A toy dinosaur needs a little arm that stays on its gearbox whatever else the child builds. It is called left after the kit's robot, which faces the other way; with the case's nose ahead and its underside below, it sits on the right. It plugs in from the side into an open clip: a 2.6 mm round seat, 3 mm long from the case's seam outward, with a 0.3 mm lead-in that opens it to 3.2 mm at its outer end, and with a 2.1 mm slot along its underside. A matching arm enters from the other side and meets it at the seam. The case's flat underside runs 1.9 mm above the seat's axis. The arm should point forward, 12 degrees below that underside, and keep its angle when handled. It carries no load but a child's fingers. The yearly need is 100,000.

Nothing but friction holds the angle, so the fit of the pin matters most. I make it 2.56 mm thick, just free in the seat, and give it three ribs that are crushed by about 0.05 mm. They point up and to both sides, away from the open slot, where a rib would grip nothing. The pin ends 0.2 mm short of the seam to leave room for the other arm.

A 3.6 mm shoulder rests on the clip's end and carries the arm itself, a flat plate 3 mm thick from 4.7 to 7.7 mm off the seam. It is about 12 mm long, with a bent forearm and small claw, and its corners are rounded by 0.5 mm. Its upper edge stays below the case.

The clip's lead-in sets the shoulder's size. It is 3.2 mm wide at the clip's end, so a shoulder of 3.2 mm would meet only its rim and could wedge into it. At 3.6 mm the shoulder has a ledge of 0.2 mm all round, save at the slot, and still clears the case's underside by 0.1 mm.

It is moulded in ABS. Everything draws along the pin's axis, so the mould is a plain two-part one.

The model, in FreeCAD:

```python
"""Claw left. The dinosaur's little arm; it stays on the gearbox in every build.

The origin lies on the pin's axis, in the case's seam; Z points out of the case, and X toward its nose.
The arm is drawn level and is turned 12 degrees down when it is fitted; the ribs are turned back by as much."""

import math
import FreeCAD as App
import Part
from FreeCAD import Vector

DRAFT = 1  # degrees
RIB_PLAY, RIB_CRUSH, RIB = 0.04, 0.05, 0.3  # ribbed presses: the seat is clear by the first, and V ribs of this side are crushed by the second
FLOAT = 0.2  # end float
LEAD = 0.3  # lead-in chamfers


def polar(radius, angle, centre=(0, 0)):
    return (centre[0] + radius * math.cos(math.radians(angle)), centre[1] + radius * math.sin(math.radians(angle)))


CLIP_SEAT = 2.6
CLAW_LEDGE = 0.2  # by which the shoulder rests on the clip's end, outside the seat's lead-in
CLAW_CLIP = ((22, -7.2), 270, 0, 3)
CLAW_Z, CLAW_ANGLE = (4.7, 7.7), -12
CLAW_OUTLINE = [(-1.7, 1.5), (-1.7, -2), (6, -4.4), (4.6, -10.6), (6.6, -11.6), (7.4, -9.6), (9, -9.8), (10.4, -2.2), (8.6, -0.6), (1.4, 1.5)]


def outline(points, radius, z, inset=0):
    """A closed wire at z through counter-clockwise points, with rounded corners, moved inward by the inset."""
    corners = [Vector(x, y, z) for x, y in points]
    arcs = []
    for i, corner in enumerate(corners):
        before = (corner - corners[i - 1]).normalize()
        after = (corners[(i + 1) % len(corners)] - corner).normalize()
        n1, n2 = Vector(-before.y, before.x, 0), Vector(-after.y, after.x, 0)
        turn = math.copysign(1, before.cross(after).z)  # -1 at an inner corner
        centre = corner + (n1 + n2) * (turn * radius / (1 + n1.dot(n2)))
        reach = -turn * (radius - turn * inset)
        middle = (n1 + n2).normalize()
        arcs.append((centre + n1 * reach, centre + middle * reach, centre + n2 * reach))
    edges = []
    for i, arc in enumerate(arcs):
        edges.append(Part.Arc(*arc).toShape())
        edges.append(Part.LineSegment(arc[2], arcs[(i + 1) % len(arcs)][0]).toShape())
    return Part.Wire(edges)


def prism(points, radius, z0, z1, angle=DRAFT):
    """The outline at z0, narrowing toward z1 by the draft angle."""
    inset = abs(z1 - z0) * math.tan(math.radians(angle))
    return Part.makeLoft([outline(points, radius, z0), outline(points, radius, z1, inset)], True, True)


def boss(d, z0, z1):
    """A round boss, d across, from z0 down to z1."""
    return Part.makeCylinder(d / 2, z0 - z1, Vector(0, 0, z1))


def peg(d, z0, z1):
    """A parallel pin from z0 down to z1, with a lead-in."""
    tip = Part.makeCone(d / 2 - LEAD, d / 2, LEAD, Vector(0, 0, z1))
    return boss(d, z0, z1 + LEAD).fuse(tip)


def crush_ribs(tips, z0, z1):
    """V ribs from z0 down to z1. Each is given by the place of its edge and the way that this points."""
    ribs = []
    for at, way in tips:
        rib = Part.makeBox(RIB, RIB, z0 - z1)
        rib.Placement = App.Placement(Vector(*at, z1), App.Rotation(Vector(0, 0, 1), way + 135))
        ribs.append(rib)
    return ribs


arm = prism(CLAW_OUTLINE, 0.5, *CLAW_Z)
shoulder = boss(CLIP_SEAT + 2 * (LEAD + CLAW_LEDGE), CLAW_Z[0], CLAW_CLIP[3])
pin = peg(CLIP_SEAT - RIB_PLAY, CLAW_CLIP[3], FLOAT)
ribs = crush_ribs([(polar(CLIP_SEAT / 2 + 2 * RIB_CRUSH, way - CLAW_ANGLE), way - CLAW_ANGLE) for way in (-20, 90, 200)], CLAW_CLIP[3], FLOAT + 2 * LEAD)
crush = boss(CLIP_SEAT + 2 * RIB_CRUSH, CLAW_CLIP[3], FLOAT)
ribs = [rib.common(crush) for rib in ribs]

result = arm.multiFuse([shoulder, pin, *ribs]).removeSplitter()
Part.show(result)
```
